- Surrounds the turning tool flange at a robot's wrist. It also gives the last axis its fixed zero: a 5 mm gauge pin passes radially through it into the flange.
- Datum: front face of the reducer's flange, which is 124 mm across and 12 mm thick.
- Twelve M5 screws on a 113 mm circle, at 15 degrees and every 30 from there, clamp ring and reducer to the wrist body at about 7 kN each.
- A 5 mm pin at 0 degrees on the same circle comes through the reducer's flange, ends 7.5 mm ahead of the datum and fixes the angle.
- The tool flange is 100 mm across and ends 23 mm ahead of the datum. Its pin seat is 13 mm ahead, at 180 degrees. Tools bolt to its front and must not touch the ring.
- The wrist barrel behind is 136 mm across. It ends 4 mm behind the datum, so only that much of the reducer's flange stands free.
- Coolant mist. 800 a year.

Everything but the holes is round about one axis, so the ring is turned from 6061 and then drilled. Aluminium keeps weight off the end of the arm. Under an M5 head 7 kN gives about 210 MPa, which 6061-T6 still bears.

It is 21 mm thick, so its face stays 2 mm behind the tool flange and no tool touches it. The bore is 101 mm and leaves 0.5 mm round the turning flange.

The gauge pin's seat is only as good as the ring's position. A 3 mm lip, 124 mm inside and 130 outside, therefore centres it on the reducer's flange, and a reamed hole 8 mm deep takes the locating pin. The seat itself is a reamed radial hole 13 mm up, midway between two screws.

Counterbores 6 mm deep sink the screw heads below the front face.

The part in build123d (millimetres):

```python
"""Wrist ring."""

import math
from collections import namedtuple
from build123d import *

X = Vector(1, 0, 0)
Y = Vector(0, 1, 0)
ZERO_PIN = 5  # at an axis's zero, a gauge pin of this size passes through a reamed seat in one link into a seat in the other
PITCH = {3: 0.5, 4: 0.7, 5: 0.8, 6: 1, 8: 1.25, 10: 1.5, 12: 1.75, 16: 2}
CLEAR = {3: 3.4, 4: 4.5, 5: 5.5, 6: 6.6, 8: 9, 10: 11, 12: 13.5, 16: 17.5}
Holes = namedtuple("Holes", "plane spots d depth kind head pitch below sink", defaults=("drill", None, None, 0, 0))


def plane(origin, normal, x_dir):
    return Plane(origin=origin, x_dir=x_dir, z_dir=normal)


def flipped(p):
    return plane(p.origin, -p.z_dir, p.x_dir)


def polar(radius, degrees):
    return radius * math.cos(math.radians(degrees)), radius * math.sin(math.radians(degrees))


def bolt_circle(d, count, first=None):
    return [polar(d / 2, (180 / count if first is None else first) + 360 * k / count) for k in range(count)]


def tap_drill(h):
    return round(h.d - (h.pitch or PITCH[h.d]) + 0.01, 1)


def drilled_depth(h):
    return h.depth + (h.below or 3 * (h.pitch or PITCH[h.d])) if h.kind == "tap" else h.depth


def outline(points, on=Plane.XY):
    """A sketch through corners (u, v) or (u, v, radius)."""
    turning = sum(a[0] * b[1] - b[0] * a[1] for a, b in zip(points, [*points[1:], points[0]]))
    with BuildSketch(on) as sketch:
        Polygon(*[p[:2] for p in points[:: 1 if turning > 0 else -1]], align=None)
        for u, v, *radius in points:
            if radius and radius[0]:
                fillet(sketch.vertices().sort_by_distance((u, v, 0))[0], radius[0])
    return sketch.sketch


def turned(points, on=Plane.XY, mode=Mode.ADD):
    """Revolves a half section (radius, height) about the plane's normal."""
    revolve(outline(points, plane(on.origin, -on.y_dir, on.x_dir)), Axis(on.origin, on.z_dir), mode=mode)


def point_height(d):
    return d / 2 / math.tan(math.radians(59))


def drill(*groups):
    for h in groups:
        bore, deep = (tap_drill(h) if h.kind == "tap" else h.d), drilled_depth(h)
        mouth = [(h.head[0] / 2, 0), (h.head[0] / 2, -h.head[1]), (h.d / 2, -h.head[1])] if h.head else [(h.d / 2, 0)]
        if h.sink:
            mouth = [(h.sink / 2 + 1, 0), (h.d / 2, (h.d - h.sink) / 2)]
        thread = [(h.d / 2, -h.depth), (bore / 2, -h.depth)] if h.kind == "tap" else []
        with BuildPart(mode=Mode.PRIVATE) as tool:
            turned([(0, 1), (mouth[0][0], 1), *mouth[1:], *thread, (bore / 2, -deep), (0, -deep - point_height(bore))])
        add([tool.part.moved(h.plane.location * Pos(*spot)) for spot in h.spots], mode=Mode.SUBTRACT)


def zero_seat(on, depth):
    return Holes(on, [(0, 0)], ZERO_PIN, depth, "ream")


Reducer = namedtuple("Reducer", "od flange body back front carrier out pcd count screw out_pcd out_count out_screw web dowel hole ratio grams")
RV6 = Reducer(124, 12, 100, 38, 12, 80, 19, 113, 12, 5, 66, 6, 6, 12, 5, 32, 57, 3400)


def case_spots(rv):
    return bolt_circle(rv.pcd, rv.count)


RING_DOWEL, RING_DOWEL_IN, RING_DOWEL_SPOT = 5, 6, [(RV6.pcd / 2, 0)]  # through the J6 reducer's flange, this far into the wrist body and 2 deeper into the ring, which holds J6's pin seat
FLANGE_D = 100
ZERO6 = 6  # height of J6's pin seat on the flange
RING_D, RING_THICK, RING_LIP = 130, 21, 3  # the lip centres the ring on the reducer's flange
RING_ZERO = zero_seat(plane((-RING_D / 2, 0, ZERO6 + RV6.out - RV6.flange), -X, Y), (RING_D - FLANGE_D) / 2 + 1)
RING_SECTION = [(FLANGE_D / 2 + 0.5, 0), (RV6.od / 2, 0), (RV6.od / 2, 0.5 - RING_LIP), (RV6.od / 2 + 0.5, -RING_LIP), (RING_D / 2 - 0.5, -RING_LIP), (RING_D / 2, 0.5 - RING_LIP),
                (RING_D / 2, RING_THICK - 1), (RING_D / 2 - 1, RING_THICK), (FLANGE_D / 2 + 0.5, RING_THICK)]
RING_PIN = Holes(flipped(Plane.XY), RING_DOWEL_SPOT, RING_DOWEL, RING_DOWEL_IN + 2, "ream")
RING_HOLES = Holes(Plane.XY.offset(RING_THICK), case_spots(RV6), CLEAR[5], RING_THICK + 1, head=(9.5, 6))


def turned_piece(section, *holes):
    with BuildPart() as piece:
        turned(section)
        drill(*holes)
    return piece.part


result = turned_piece(RING_SECTION, RING_HOLES, RING_PIN, RING_ZERO)
```
